This crosspiece closes the rear of a launcher and backs up the tail of its throwing cylinder. One is needed a year.

Datum: the cylinder's axis, seen from the front; right and up are positive.
- (0, 0): an M6 adjusting screw from the cylinder's tail, pushing rearwards with up to 295 N.
- (-88.5, -15): an upright, held by one M5 screw that comes from behind it.
- (83, -14) and (83, -26): a side plate's flange with 4.5 mm holes.
- (118, -6): the 16 mm threaded nose of a second cylinder. Its nut needs 22 mm across flats.
- (118, -32): a plastic bush, 8 mm outside, for that cylinder's guide rod. The two must stay parallel.
- (28, -36) and (-28, -36): M3 screws of an air manifold on the rear face.

Keep it light; it rides on a turret.

The bar is a beam loaded at its middle, and it also sets the distance between a cylinder and its guide rod. That spacing wants accurate bores, so I mill it from 10 mm 6061-T6 and ream the 8 mm bush hole in the same setting as the 16.2 mm nose hole.

With supports 171.5 mm apart, 295 N makes 12.6 N m at the screw. I let the height follow the moment: 14 mm at the left end, 33 mm beside the middle and 52 mm at the screw. The bending stress then stays below about 18 MPa along the span, with little idle metal. The screw also pushes 17.6 mm above the line between the supports, which twists the bar with 5.2 N m. Even if the slim left end took all of that, the two together would come to about 33 MPa, against a yield of some 275 MPa.

The M5 and M3 holes are tapped in the bar, so those screws need no nuts. The M6 hole has clearance, so the adjusting screw can turn. At the right the bar widens into a pad round the nose and the bush.

The part in CadQuery (millimetres):

```python
"""Thrust bar. Seen from the front, x runs to the right and y up; the throwing cylinder's axis is at (0, 128), and the rear face is z = 0."""

import cadquery as cq

SIDES = (1, -1)

SLIM = 15  # narrow side of the upright
CLEARANCE = {3: 3.4, 4: 4.5, 5: 5.5, 6: 6.6, 8: 9}
LEAD_IN = 0.5  # chamfer at the mouth of a seat
PRESENTER_NOSE = 16
FRAME_HALF = 96
THROW_Z = 128
BAR_T, BAR_Z = 10, 108  # thrust bar
UPRIGHT_X = SLIM / 2 - FRAME_HALF
UPRIGHT_BOLT_Z = 113
PRESENTER_X, PRESENTER_Z, PRESENTER_ROD_Z = 118, 122, 96
PORT_PITCH = 14

UPRIGHT_SCREW = [(UPRIGHT_X, UPRIGHT_BOLT_Z)]
BAR_BOLTS = [(83, BAR_Z + z) for z in (-6, 6)]
CLEVIS_SCREW = [(0, THROW_Z)]
BOTTLE_MANIFOLD_SCREWS = [(s * (3 + 1) * PORT_PITCH / 2, BAR_Z - 5 - 11) for s in SIDES]

low, high, x = BAR_Z - 13, BAR_Z + 12, PRESENTER_X
bar = (
    cq.Workplane("XY")
    .polyline([(-FRAME_HALF, high - 14), (-60, high - 14), (-31, low - 8), (31, low - 8), (39, low), (x - 20, low), (x - 10, PRESENTER_ROD_Z - 10), (x + 14, PRESENTER_ROD_Z - 10),
               (x + 14, PRESENTER_Z + 14), (x - 10, PRESENTER_Z + 14), (x - 22, high), (22, high), (12, THROW_Z + 11), (-12, THROW_Z + 11), (-22, high), (-FRAME_HALF, high)])
    .close()
    .extrude(BAR_T)
    .edges("|Z")
    .fillet(6)
)
bar = (
    bar.faces(">Z")
    .workplane(origin=(0, 0, 0))
    .pushPoints(BAR_BOLTS)
    .hole(CLEARANCE[4])
    .pushPoints(UPRIGHT_SCREW)
    .hole(5)  # tapped
    .pushPoints(CLEVIS_SCREW)
    .hole(CLEARANCE[6])
    .pushPoints(BOTTLE_MANIFOLD_SCREWS)
    .hole(3)  # tapped
    .pushPoints([(x, PRESENTER_Z)])
    .hole(PRESENTER_NOSE + 0.2)
    .pushPoints([(x, PRESENTER_ROD_Z)])
    .cskHole(8, 8 + 2 * LEAD_IN, 90)
)

result = bar
```
